- Closes the top of a robot arm's shoulder housing over its drive electronics, and comes off for service.
- Origin: on the housing's axis, z up. The housing ends in a sloping plane, z = 51 + 0.577 y.
- The outside continues the housing's: radius 77.5 mm at z = 40, 73.5 at 70, 66.5 at 90, 57.5 at 105.
- A foam gasket on the housing's edge, 1.5 mm thick, is to be squeezed to 1 mm.
- The housing has radial holes for 2.2 mm countersunk screws at 11° and 169° (z = 52) and at 225° and 315° (z = 13). Behind them are pads bored to about 71 and 74 mm from the axis.
- Inside: a 96 mm board at z = 48 to 50, and a cable post up to z = 80.
- Dust, splashes and knocks from cartons.
- 300 a year.

This is a domed cover with a sloping rim that must seal and come off for service. Moulded PC-ABS is tough, and one shot gives the dome and its ribs.

The flank is 3.5 mm thick. The rim is cut 1 mm above the housing's plane, which sets the gasket's squeeze. Four ribs, 4 mm wide and drafted, reach down inside the housing to the screw holes, 0.2 mm clear of the bored pads. The screws cut their thread in them, which lasts for the few times that service takes the cap off, so no inserts are needed. Each screw is started by hand in its old thread. The 1.7 mm pilots run across the mould's opening direction. They are drilled in a jig afterwards, which saves four slides.

A panel sunk by 1.5 mm runs down the low side and out over the crown. As it is open at the top, the mould still draws straight along the axis.

The panel leaves 2 mm of the flank, but if the inside simply followed the flank up, it would leave only 1.6 mm of the flat roof, which is 87 mm across. That is too thin for knocks: a carton's corner that presses on a 10 mm spot with 100 N would bend it to about 55 MPa, where PC-ABS yields. So the roof's inside lies 1.4 mm lower, at z = 113.8. The roof is thus 3 mm thick and bears about 16 MPa, and the cable post stays well clear.

The model, in FreeCAD:

```python
"""J1 cap."""

import math
import FreeCAD as App
import Part
from FreeCAD import Vector

CAP_WALL = 3
CAP_RELIEF = 1.5
CAP_BLEND = 3
GASKET = 1

ROWS = ((76, -101), (77.8, -60), (78.7, -15), (77.5, 40), (73.5, 70), (66.5, 90), (57.5, 105), (44.5, 118))  # (radius, z) from the mouth to the crown
MOUTH, TOP = ROWS[0][1], ROWS[-1][1]
SEAM = (51, 30)  # height of the cap's seam at the axis, and its slope
WALL = 4
TONGUE = (107, 20, 14, 24)  # the cap's sunk panel: height of its rim, half width at the top and at the foot, height of the foot
CAP_SCREW_ANGLES, CAP_SCREW_DROP = (11, 169, 225, 315), 7
CAP_RIB_W, CAP_RIB_DEPTH = 4, 8.7  # each rib buries its screw's tip

Z_AXIS = Vector(0, 0, 1)


def contour(inset=0):
    """Points of the barrel's flank, moved inward."""
    curve = Part.BSplineCurve()
    curve.interpolate([Vector(r, z, 0) for r, z in ROWS])
    flank = curve.toShape()
    length = curve.length()
    points = []
    for k in range(17):
        u = curve.parameterAtDistance(length * k / 16, curve.FirstParameter)
        p, t = flank.valueAt(u), flank.tangentAt(u)
        points.append((p.x - t.y * inset, p.y + t.x * inset))
    return [(points[0][0], MOUTH)] + points[1:]


def radius_at(z, inset=0):
    points = contour(inset)
    (r0, z0), (r1, z1) = next(pair for pair in zip(points, points[1:]) if pair[1][1] >= z)
    return r0 + (r1 - r0) * (z - z0) / (z1 - z0)


def barrel(inset=0):
    points = [Vector(0, r, z) for r, z in contour(inset)]
    flank = Part.BSplineCurve()
    flank.interpolate(points)
    rest = Part.makePolygon([points[-1], Vector(0, 0, points[-1].z), Vector(0, 0, MOUTH), points[0]])
    profile = Part.Face(Part.Wire([flank.toShape()] + rest.Edges))
    return profile.revolve(Vector(0, 0, 0), Z_AXIS, 360)


def cap_screws():
    """Angle and height of each cap screw, and the radius of the cap's rib."""
    screws = []
    for angle in CAP_SCREW_ANGLES:
        seam = SEAM[0] + radius_at(SEAM[0]) * math.sin(math.radians(angle)) * math.tan(math.radians(SEAM[1]))
        z = round(seam - CAP_SCREW_DROP)
        screws.append((angle, z, round(radius_at(seam + 2, WALL) - 0.6, 1)))
    return screws


def tongue_panel():
    """The sunk panel's outline, with rounded corners."""
    rim, wide, narrow, foot = TONGUE
    corners = [Vector(x, 0, z) for x, z in
               ((-100, rim), (-wide, rim), (-narrow, foot), (narrow, foot), (wide, rim), (100, rim))]
    edges = []
    last = corners[0]
    for k, radius in enumerate((1.4 * wide, narrow, narrow, 1.4 * wide), 1):
        at = corners[k]
        back = (corners[k - 1] - at).normalize()
        ahead = (corners[k + 1] - at).normalize()
        half = back.getAngle(ahead) / 2
        setback = radius / math.tan(half)
        start, end = at + back * setback, at + ahead * setback
        middle = at + (back + ahead).normalize() * (radius / math.sin(half) - radius)
        edges += [Part.LineSegment(last, start).toShape(), Part.Arc(start, middle, end).toShape()]
        last = end
    edges += Part.makePolygon([last, corners[-1], Vector(100, 0, TOP + 5), Vector(-100, 0, TOP + 5), corners[0]]).Edges
    return Part.Face(Part.Wire(edges))


def cap_skin():
    rim = TONGUE[0]
    relief = tongue_panel().extrude(Vector(0, -100, 0))
    relief = relief.fuse(Part.makeBox(200, 100, TOP + 5 - rim, Vector(-100, 0, rim))).removeSplitter()
    relief = relief.cut(barrel(CAP_RELIEF))
    skin = barrel().cut(relief).removeSplitter()
    crown_z = contour(CAP_RELIEF)[-1][1]
    return skin.makeFillet(CAP_BLEND, [e for e in skin.Edges if e.BoundBox.ZMin > crown_z - 0.1])


def cap_rib(screw, depth, height):
    """A drafted rib behind one cap screw, from its tip upward"""
    angle, z, face = screw
    x0, x1, y = face - CAP_RIB_DEPTH, face - CAP_RIB_DEPTH + depth, CAP_RIB_W / 2
    sections = []
    for rise in (0, height):
        g = rise * math.tan(math.radians(0.6))
        h = z - 3.5 + rise
        sections.append(Part.makePolygon([Vector(x0 - g, -y - g, h), Vector(x1 + g, -y - g, h),
                                          Vector(x1 + g, y + g, h), Vector(x0 - g, y + g, h),
                                          Vector(x0 - g, -y - g, h)]))
    return Part.makeLoft(sections, True, True).rotated(Vector(0, 0, 0), Z_AXIS, angle)


def cap_room(screws):
    # the flat roof keeps a full wall under the sunk crown
    roof = contour(CAP_RELIEF)[-1][1] - CAP_WALL
    room = barrel(CAP_WALL + 0.5).cut(Part.makeBox(300, 300, 50, Vector(-150, -150, roof)))
    for screw in screws:
        room = room.cut(cap_rib(screw, 20, TOP))
    return room.removeSplitter()


def above_seam():
    """The space on the cap's side of the gasket"""
    space = Part.makeBox(400, 400, 200, Vector(-200, -200, GASKET))
    place = App.Placement(Vector(0, 0, SEAM[0]), App.Rotation(Vector(1, 0, 0), SEAM[1]))
    return space.transformed(place.toMatrix())


def cap_tabs(screws):
    return [cap_rib(screw, CAP_RIB_DEPTH, 20).cut(above_seam()) for screw in screws]


def cap_holes(screws):
    pilots = []
    for angle, z, rib in screws:
        depth = CAP_RIB_DEPTH + 0.5
        pilot = Part.makeCylinder(1.7 / 2, depth + 0.7, Vector(rib - depth, 0, z), Vector(1, 0, 0))
        pilots.append(pilot.rotated(Vector(0, 0, 0), Z_AXIS, angle))
    return pilots


def make_cap():
    screws = cap_screws()
    cap = cap_skin().cut(cap_room(screws)).removeSplitter()
    cap = cap.common(above_seam()).removeSplitter()
    cap = cap.multiFuse(cap_tabs(screws)).removeSplitter()
    for pilot in cap_holes(screws):
        cap = cap.cut(pilot)
    return cap.removeSplitter()


result = make_cap()
Part.show(result)
```
